On a mower, the engine's shaft drives the blade and, by a V-belt, a generator. We need the pulley for the engine's shaft, 300 a year.

Heights are measured down from the shaft's shoulder.

1. The shaft is 25 mm, and 30 mm across at its shoulder, with an 8 x 7 mm parallel key, and turns at 3,600 rpm.
2. The belt is a cogged AX, 13 x 8 mm, datum length 630 mm. Its middle runs 14 mm down.
3. The generator's pulley has a pitch diameter of 71 mm, 180 mm away. It should turn at about 5,000 rpm and takes some 1.3 kW.
4. The blade's hub, 40 mm across, is clamped up against this part, 26 mm down. The part passes on that clamping force.
5. The deck's underside lies 2 mm above the shoulder, and a guard's floor 38 mm below it.
6. Dust and damp cuttings get in.

The generator's speed sets the size: 5,000 x 71 / 3,600 = 99, so the pitch diameter is 100 mm. That gives 5,070 rpm, and suits the 630 mm belt at 180 mm centres.

The load is light. 1.3 kW at 377 rad/s is 3.4 N m, or 69 N at the belt. So the material is chosen for cutting: free-cutting steel, turned from bar, with a broached keyway. Bare, it would rust in the damp cuttings, so it is zinc plated.

The groove's flanks stand at 34 degrees, the standard angle for this section at this diameter, because bending makes the belt's 40 degree wedge slimmer. The groove is 13 mm wide at the rim and 12 deep, so the 8 mm belt wedges on its flanks and never touches the bottom.

The rim is 20 mm wide. A 44 mm hub runs the full 26 mm from shoulder to blade hub, so the clamping force goes straight through it. The rim starts 4 mm below the shoulder, which keeps it 6 mm clear of the deck.

The model, in build123d:

```python
"""Engine pulley. z = 0 on the shaft's shoulder, and z points up, so the part lies below zero."""

import math
from build123d import *

LEAD = 0.5  # lead-in chamfers
SHAFT_D = 25
KEY = (8, 7, 4, 3.3)  # DIN 6885: wide, high, depth in shaft and in hub
KEY_PLAY = 0.05
SHOULDER_Z, BELT_Z = 166, 152  # above the ground; only their difference is used
BELT = (13, 8, 3.3, 34)  # section AX, cogged: wide, high, pitch line below the top, flanks as it lies bent in grooves to ISO 4183
PULLEYS = (100, 71)
PULLEY_W = 20
GROOVE_DEPTH = 12
PULLEY_HUB_D = 44
PULLEY_L = 26


def outline(*corners):
    """A polygon through (x, y), or through (x, y, radius) where the corner is rounded."""
    with BuildSketch() as shape:
        Polygon(*[c[:2] for c in corners], align=None)
        for x, y, radius in [c for c in corners if len(c) > 2]:
            fillet(shape.vertices().sort_by_distance((x, y, 0))[0], radius)
    face = shape.face()
    return face if face.normal_at().Z > 0 else -face


def turned(*corners):
    """A round piece about z from its half section (radius, z)."""
    with BuildPart() as piece:
        with BuildSketch(Plane.XZ):
            add(outline(*corners))
        revolve()
    return piece.part


def keyway(shaft_d, key, low, high):
    """The room of a hub's keyway, towards +x."""
    with BuildPart() as room:
        with Locations((0, 0, low)):
            Box(shaft_d / 2 + key[3], key[0] + KEY_PLAY, high - low, align=(Align.MIN, Align.CENTER, Align.MIN))
    return room.part


pitch_d = PULLEYS[0]
bore = SHAFT_D
key = KEY
hub_d = PULLEY_HUB_D
length = PULLEY_L

rim, middle, mouth = pitch_d / 2 + BELT[2], BELT_Z - SHOULDER_Z, BELT[0] / 2
root = mouth - GROOVE_DEPTH * math.tan(math.radians(BELT[3] / 2))
top, low = middle + PULLEY_W / 2, middle - PULLEY_W / 2
under = [(hub_d / 2, low), (hub_d / 2, -length)] if low > -length else []
with BuildPart() as wheel:
    add(turned((bore / 2, -LEAD), (bore / 2 + LEAD, 0), (hub_d / 2, 0), (hub_d / 2, top), (rim - LEAD, top), (rim, top - LEAD), (rim, middle + mouth), (rim - GROOVE_DEPTH, middle + root),
               (rim - GROOVE_DEPTH, middle - root), (rim, middle - mouth), (rim, low + LEAD), (rim - LEAD, low), *under, (bore / 2, -length)))
    add(keyway(bore, key, -length, 0), mode=Mode.SUBTRACT)

result = wheel.part
```
